A toy car's left door swings out as a robot's arm and takes the front wheel with it. This piece joins door, wheel and the two arm bars. Sizes in mm with the door shut: x from the car's middle, y back, z up.

1. Wheel: 3 mm axle along x at y = 28.5, z = 210, turning freely. Tyre 50 x 20, inner face at x = 44.5; rim hub ends at x = 47.5.
2. Arm bar: 2.5 mm upright pin at (41.5, 67), bar from z = 228 to 232. The pin must be held at both ends.
3. Guide bar: 2.5 mm upright pin at (36.5, 102), bar from z = 221.6 to 225.6, with up to 90 N along the bar.
4. Door: screw bosses end at x = 46.6, at (y, z) = (76, 204.5) and (85, 209.5).
5. A fixed ramp, y = 20 to 23.7 and z = 215 to 219.2, enters from the inside as far as x = 44.2 and carries the shut door on its top. The post above the ramp, with its face at x = 38.97, stops the door.
6. Indoors; 100,000 a year.

The wheel and the door's screws lie at different depths, so the piece has two levels. Behind the tyre is a shallow tray with a 2 mm floor, 3.5 mm thick at a pad near its rear wall, and a 7 mm hub, bored 3.15 mm for the axle. Behind that, a 2 mm plate reaches back to the door's bosses. An arch with a wall of 1.5 to 1.8 mm follows the tyre, with 1.7 to 1.8 mm of air.

The arm bar enters a fork with a 4.3 mm gap, so its pin is held above and below. The guide bar's pin stands in a single deep lug, cored out to keep the walls even. Its 90 N would twist the thin plate, so two ribs, 4 mm high, run forward along it from the lug as far as the door's screws.

A window in the tray lets the ramp in, and the floor just above the window meets the ramp's post. All this shape suits one injection moulding in ABS, drawn along x, with a side core from above for the upright pin holes. The lug is to be tested under its 90 N.

The model, in FreeCAD:

```python
"""Left carrier."""

import math
import FreeCAD as App
import Part
from FreeCAD import Vector

THIN = 1.8
DRAFT, RIB_DRAFT = 1.0, 0.6
CLEAR = 2.8
PIN = 2.5
AXLE = 3
GRIP = -0.04
PLAY = 0.15
ARM = 55
BAR_ROOT, GUIDE_ROOT = (41.5, 12), (36.5, 47)  # x, y of the bars' far ends, which stay on the robot's chest; with the door shut they lie ARM ahead of the pins in this piece
BAR_Z = (228, 232)
GUIDE_Z = (221.6, 225.6)
ELBOW_Z, GUIDE_LUG_Z = (226, 238.2), 213.6  # the fork that takes the arm bar, and the foot of the guide bar's lug
SEAT_Y = (20, 23.7)
SEAT_Z = (215, 219.2)
HUB_END = -7
FRONT_WHEEL = (54.5, 28.5, 210)
DOOR_SCREWS = [(76, 204.5), (85, 209.5)]
CARRIER_X, HUB_PLATE = (39, 44.6), [(16.5, 196.5, 5), (51, 196.5), (56.6, 201), (57.2, 210), (55.6, 221.2), (16.5, 221.2, 3)]
HUB_PAD = [(46, 201.5, 1.5), (55.8, 201.5, 1), (55.8, 215, 1), (46, 215, 1.5)]
CARRIER_END = GUIDE_ROOT[1] + ARM + 5
CARRIER_PLATE, ARCH_D = [(50, 199), (CARRIER_END, 199, 3), (CARRIER_END, 235.4, 3), (42, 235.4)], 53.2
CARRIER_RIB, CARRIER_RIB_Z = (1.2, 4), (213.6, 220.2)  # thickness and height; they carry the guide bar's lug to the door's screws


def spot(axis, u, v, h):
    return Vector(*{"x": (h, u, v), "y": (u, h, v), "z": (u, v, h)}[axis])


def rect(u0, u1, v0, v1, r=0):
    return [(u0, v0, r), (u1, v0, r), (u1, v1, r), (u0, v1, r)]


def corners(points):
    """Each corner with the directions in and out, its turn, and its radius."""
    flat = [complex(*p[:2]) for p in points]
    for k, p in enumerate(flat):
        a, b = p - flat[k - 1], flat[(k + 1) % len(flat)] - p
        yield p, a / abs(a), b / abs(b), math.atan2((b / a).imag, (b / a).real), (*points[k], 0)[2]


def inset(points, d):
    """The outline moved inward by d."""
    sense = math.copysign(1, sum(c[3] for c in corners(points)))
    moved = [(p + sense * d * 1j * (a + b) / (1 + math.cos(turn)), r and max(r - d * math.copysign(1, turn * sense), 0.3)) for p, a, b, turn, r in corners(points)]
    return [(p.real, p.imag, r) for p, r in moved]


def outline(axis, points, h):
    at, runs = lambda p: spot(axis, p.real, p.imag, h), []
    for p, a, b, turn, r in corners(points):
        t = r * math.tan(abs(turn) / 2)
        runs.append((p - a * t, p + (b - a) / abs(b - a) * r * (1 / math.cos(turn / 2) - 1) if t > 1e-6 else None, p + b * t))
    edges = []
    for (start, middle, end), after in zip(runs, runs[1:] + runs[:1]):
        if middle is not None:
            edges.append(Part.Arc(at(start), at(middle), at(end)).toShape())
        edges.append(Part.LineSegment(at(end), at(after[0])).toShape())
    return Part.Wire(edges)


def taper(axis, *levels):
    """A solid with straight sides between outlines, given as (points, height)."""
    return Part.makeLoft([outline(axis, points, h) for points, h in levels], True, True)


def slab(axis, points, h0, h1, draft=DRAFT, less=0.0):
    """The outline at h0, drawn to h1 with draft."""
    if not draft:
        return Part.Face(outline(axis, inset(points, less), h0)).extrude(spot(axis, 0, 0, h1 - h0))
    return taper(axis, (inset(points, less), h0), (inset(points, less + abs(h1 - h0) * math.tan(math.radians(draft))), h1))


def cut_out(axis, points, h0, h1, less=0.0):
    return slab(axis, points, h0, h1, 0, less)


def post(axis, at, d, h0, h1, draft=RIB_DRAFT):
    """A boss or hole, d across at h0; negative draft widens it toward h1."""
    base, way, height = spot(axis, *at, h0), spot(axis, 0, 0, h1 - h0), abs(h1 - h0)
    if not draft:
        return Part.makeCylinder(d / 2, height, base, way)
    return Part.makeCone(d / 2, d / 2 - height * math.tan(math.radians(draft)), height, base, way)


def bore(axis, at, d, h0, h1):
    return post(axis, at, d, h0, h1, 0)


def wheel_room():
    return post("x", FRONT_WHEEL[1:], ARCH_D, CARRIER_X[0], 70, -RIB_DRAFT)


def guide_lug_pocket():
    y = GUIDE_ROOT[1] + ARM
    return slab("x", rect(y - 2, y + 2, GUIDE_LUG_Z + THIN, GUIDE_Z[0] - 2), CARRIER_X[1] + 2.1, GUIDE_ROOT[0] + 3.2)


(inner, outer), hub = CARRIER_X, FRONT_WHEEL[1:]
bar, guide = (BAR_ROOT[0], BAR_ROOT[1] + ARM), (GUIDE_ROOT[0], GUIDE_ROOT[1] + ARM)

carrier = slab("x", HUB_PLATE, outer - 0.6, inner)
carrier = carrier.fuse(cut_out("x", HUB_PLATE, outer - 0.6, outer + 1).common(cut_out("x", CARRIER_PLATE, 40, 50, 0.1))).removeSplitter()
carrier = carrier.fuse(slab("x", CARRIER_PLATE, outer + 2, outer)).removeSplitter()
carrier = carrier.fuse([slab("x", rect(DOOR_SCREWS[0][0], CARRIER_END - 1, z, z + CARRIER_RIB[0]), outer + 1.5, outer + 2 + CARRIER_RIB[1], RIB_DRAFT) for z in CARRIER_RIB_Z]).removeSplitter()
arch = post("x", hub, 57, outer + 1, 60).common(slab("x", [(50, 199.1), (62, 199.1), (62, 235.3), (42.2, 235.3)], outer, 60, RIB_DRAFT))  # wheel arch
carrier = carrier.fuse(arch).removeSplitter()

# the wheel's room: all of it outside the hub plate, and a pocket within the plate's rim
beyond = Part.makeBox(30, 80, 80, Vector(outer - 0.6, -10, 170))
room = wheel_room().common(beyond.fuse(slab("x", HUB_PLATE, outer, inner + 2, less=THIN)).removeSplitter())
carrier = carrier.cut(room).removeSplitter()

carrier = carrier.fuse([post("x", hub, 7, inner + 1, FRONT_WHEEL[0] + HUB_END - 0.15), slab("x", HUB_PAD, inner + 0.5, inner - 1.5, 10)]).removeSplitter()
for (x, y), z0, z1 in ((bar, BAR_Z[1] + 0.15, ELBOW_Z[1]), (bar, ELBOW_Z[0], BAR_Z[0] - 0.15), (guide, GUIDE_LUG_Z, GUIDE_Z[0] - 0.15)):
    lug = cut_out("z", [(outer + 2, y - 4), (outer + 2, y + 4), (x - 3.2, y + 3.2, 3), (x - 3.2, y - 3.2, 3)], z0, z1)
    lug = lug.common(slab("x", rect(y - 5, y + 5, z0, z1), outer + 2, 30, 0.55))
    carrier = carrier.fuse(lug).removeSplitter()
    carrier = carrier.cut(bore("z", (x, y), PIN + GRIP, z0, z1))
carrier = carrier.cut([guide_lug_pocket(), cut_out("x", rect(SEAT_Y[0] - 0.6, SEAT_Y[1] + 0.6, SEAT_Z[0] - 0.5, SEAT_Z[1] + 0.03), inner - 1, inner + 2.1)])  # the ramp enters here
carrier = carrier.cut([bore("x", hub, AXLE + PLAY, 30, 50), *[bore("x", p, CLEAR, 40, 50) for p in DOOR_SCREWS]])

result = carrier.removeSplitter()
Part.show(result)
```
